This part holds a small belt-drive motor above a cast shelf inside a robot's forearm. Zero is the shelf's top, midway between its two M4 threads at y = ±25 mm; the shelf ends 11 mm ahead of them. The motor's shaft points forward, 35.1 mm above the shelf. The motor is 40 mm square and sits on a slotted plate whose front face is 28 mm ahead of zero. Two M4 screws come forward through the plate's upright slots at y = ±27 mm, level with the shaft. Two 7 mm screw heads stand 4 mm out of the plate, 16.3 mm across and 16.3 mm up or down from the shaft. An 18 mm pulley hub follows, and a 29 mm flange begins 6 mm ahead of the plate. The belt pulls down with 100 N, 12 mm ahead of the plate. 1,500 a year.

One right-angle bend joins the shelf to the plate, so this is a strip of 3 mm DC01, laser cut, bent once and zinc plated. At 66 mm wide it takes both pairs of screws. The foot screws then lie just outside the 40 mm motor, and a driver passes beside it.

The upright stands against the plate's front. Its M4 holes are tapped, so the screws are tightened from the motor's side alone. A slot 42 mm wide, open at the top, clears the screw heads and lets the pulley's hub through. The flange then runs 3 mm in front of the steel.

The foot overhangs the shelf. At the shelf's edge the belt's pull gives 100 N x 29 mm = 2.9 N m on a section of 66 x 3 mm, or 29 MPa. At the tapped holes, 100 N x 10 mm on 16 x 3 mm gives about 42 MPa. Both are low for this steel. The inside bend radius equals the thickness.

The part in CadQuery (millimetres):

```python
"""Roll motor bracket. x runs forward and z up; the shelf's zero lies at x = 145, y = 0, z = 62.

The lines on a pendant, its shell and its cables belong to other parts of the robot and shape nothing here.
"""

import cadquery as cq

ELBOW_OFFSET = 42
CLEAR = {2.5: 2.9, 3: 3.4, 4: 4.5, 5: 5.5, 6: 6.6, 8: 9, 12: 13.5}
GEAR_ROLL_IN_Z = -35.5
PULLEY_W = 8
PULLEY_HUB = 6
BRACKET_T, BRACKET_W, BRACKET_X, BRACKET_GAP, PULLEY_WEB = 3, 66, 137, 42, (2, 6)
ROLL_PLATE_SCREWS = [(27, 0), (-27, 0)]
TEETH_Z = 1.5
ROLL_CENTRES = 55.1
NOSE_X = 223
SHELF_Z = 62
SHELF_SCREWS = [(145, 25), (145, -25)]

PULLEY_AT = BRACKET_T + 1 + PULLEY_HUB  # from a motor's face to its pulley's own zero, 1 mm into the flange; the teeth begin TEETH_Z further on
ROLL_PULLEY_X = NOSE_X + GEAR_ROLL_IN_Z + PULLEY_WEB[0]
ROLL_MOTOR_X, ROLL_MOTOR_Z = ROLL_PULLEY_X - PULLEY_W - TEETH_Z - PULLEY_AT, ELBOW_OFFSET + ROLL_CENTRES

UPRIGHT_X = ROLL_MOTOR_X + BRACKET_T
BRACKET_TOP = ROLL_MOTOR_Z + 16
BRACKET_PROFILE = [
    (BRACKET_X, SHELF_Z),
    (UPRIGHT_X + BRACKET_T, SHELF_Z),
    (UPRIGHT_X + BRACKET_T, BRACKET_TOP),
    (UPRIGHT_X, BRACKET_TOP),
    (UPRIGHT_X, SHELF_Z + BRACKET_T),
    (BRACKET_X, SHELF_Z + BRACKET_T),
]

# A strip bent to an inside radius of one thickness
bracket = (
    cq.Workplane("XZ")
    .polyline(BRACKET_PROFILE)
    .close()
    .extrude(BRACKET_W / 2, both=True)
    .edges(cq.selectors.NearestToPointSelector((UPRIGHT_X + BRACKET_T, 0, SHELF_Z)))
    .fillet(2 * BRACKET_T)
    .edges(cq.selectors.NearestToPointSelector((UPRIGHT_X, 0, SHELF_Z + BRACKET_T)))
    .fillet(BRACKET_T)
)

# The throat, open at the top of the upright
throat = (
    cq.Workplane("YZ", origin=(UPRIGHT_X - 1, 0, ROLL_MOTOR_Z + 4.5))
    .rect(BRACKET_GAP, 51)
    .extrude(6)
    .edges("|X")
    .fillet(4)
)
bracket = bracket.cut(throat)

# Clearance holes in the shelf, tapped holes in the upright
bracket = (
    bracket.copyWorkplane(cq.Workplane("XY", origin=(0, 0, SHELF_Z + BRACKET_T)))
    .pushPoints(SHELF_SCREWS)
    .hole(CLEAR[4], 5)
    .copyWorkplane(cq.Workplane("YZ", origin=(UPRIGHT_X + BRACKET_T, 0, ROLL_MOTOR_Z)))
    .pushPoints(ROLL_PLATE_SCREWS)
    .hole(4, BRACKET_T + 2)
)

result = bracket
```
